Patients rest a bare foot on a metal plate for an hour at a time, pushed with up to 140 N at the ball. They need a cushion that can be wiped with disinfectant and pulled off by hand for cleaning. The plate has hook tape stuck to it, 1.5 mm thick.

On the plate, y runs towards the heel and x to the side. The plate's toe edge is rounded, with its furthest point at y = -201, and is about 123 mm wide near y = -181. Beside the straps the plate is still 118 mm wide. A strap rises on each side at x = ±52, from y = -128 to -88. Two upright metal tabs stand at the heel, inner faces at x = ±43, from y = -22 to 12; their bends start near x = ±39. A plastic cup closes the heel: its inside is rounded and reaches y = 64.

The height adjustment allows up to 12 mm for the cushion and the tape together. One per machine, 400 a year, plus spares.

Foam sheet does the cushioning, and a steel-rule die stamps the outline in one stroke; spares come off the same die. The foam is closed-cell with a skin, so disinfectant does not soak in. Its underside is loop velour, which grips the hook tape and peels off by hand.

It is 10 mm thick, and 11.5 mm with the tape, inside the 12 mm that the height adjustment allows.

The outline follows the plate's front edge, and is 1 mm inside it at the toe corners. Beside the straps it draws in to x = ±51, just clear of them. The plate stays wider, so a strip of metal is bare along each side, about 8 mm wide just ahead of the straps and just behind them; in between, the straps wrap the plate's rim and cover it. The strip lies 11.5 mm below the top of the pad. The pad narrows further to ±38 at the heel, which keeps it off the tabs and their bends, so it lies flat. The heel end is a near half-circle that stops at y = 61, 3 mm short of the cup. The pad can then be lifted out without forcing it past the wall. Left and right are the same, because either foot uses it.

CAD program (build123d, mm):

```python
"""Sole pad. Closed-cell foam with a skin that can be wiped with disinfectant. Its underside is loop velour, so that it peels off the plate."""

import math
from build123d import *

PAD_T = 10
HEEL_Y, HEEL_R, TOE_Y, TOE_W, TOE_CROWN = 18, 46, -186, 124, 26
WING_Y = (-134, -82)
STRAP_SLOT_X = 52
TAB_Y = (-22, 12)


def sin(a):
    return math.sin(math.radians(a))


def tan(a):
    return math.tan(math.radians(a))


def mirrored(side):
    """The right side of an outline, and then its mirror image."""
    return [*side, *[(-p[0], *p[1:]) for p in reversed(side) if p[0]]]


def rounded_edges(corners, closed):
    """Lines through corners (x, y) or (x, y, radius)."""
    spots, runs = [Vector(*c[:2]) for c in corners], []
    for k, (corner, p) in enumerate(zip(corners, spots)):
        if len(corner) < 3 or corner[2] <= 0:
            runs.append((p, None, p))
            continue
        a, b = (spots[k - 1] - p).normalized(), (spots[(k + 1) % len(spots)] - p).normalized()
        half = a.get_angle(b) / 2
        reach, inward = corner[2] / tan(half), corner[2] / sin(half) - corner[2]
        runs.append((p + a * reach, p + (a + b).normalized() * inward, p + b * reach))
    edges = []
    for k, run in enumerate(runs):
        if run[1] is not None:
            edges.append(Edge.make_three_point_arc(*run))
        ahead = runs[(k + 1) % len(runs)][0]
        if (closed or k + 1 < len(runs)) and (ahead - run[2]).length > 1e-6:
            edges.append(Edge.make_line(run[2], ahead))
    return edges


def facing_up(edges, plane):
    face = Face(Wire(edges))
    return plane * (face if face.normal_at().Z > 0 else -face)


def outline(corners, plane=Plane.XY):
    return facing_up(rounded_edges(corners, True), plane)


TOE_END = [(0, TOE_Y - TOE_CROWN, 130), (TOE_W / 2, TOE_Y, 8)]


def pad_corners():
    wide, narrow = STRAP_SLOT_X - 1, HEEL_R - 8
    return mirrored([*TOE_END, (wide, WING_Y[0], 60), (wide, WING_Y[1], 60), (narrow, TAB_Y[0] - 4, 20), (narrow, HEEL_Y + HEEL_R - 3, narrow - 1)])


with BuildPart() as pad:
    extrude(outline(pad_corners()), PAD_T)

result = pad.part
```
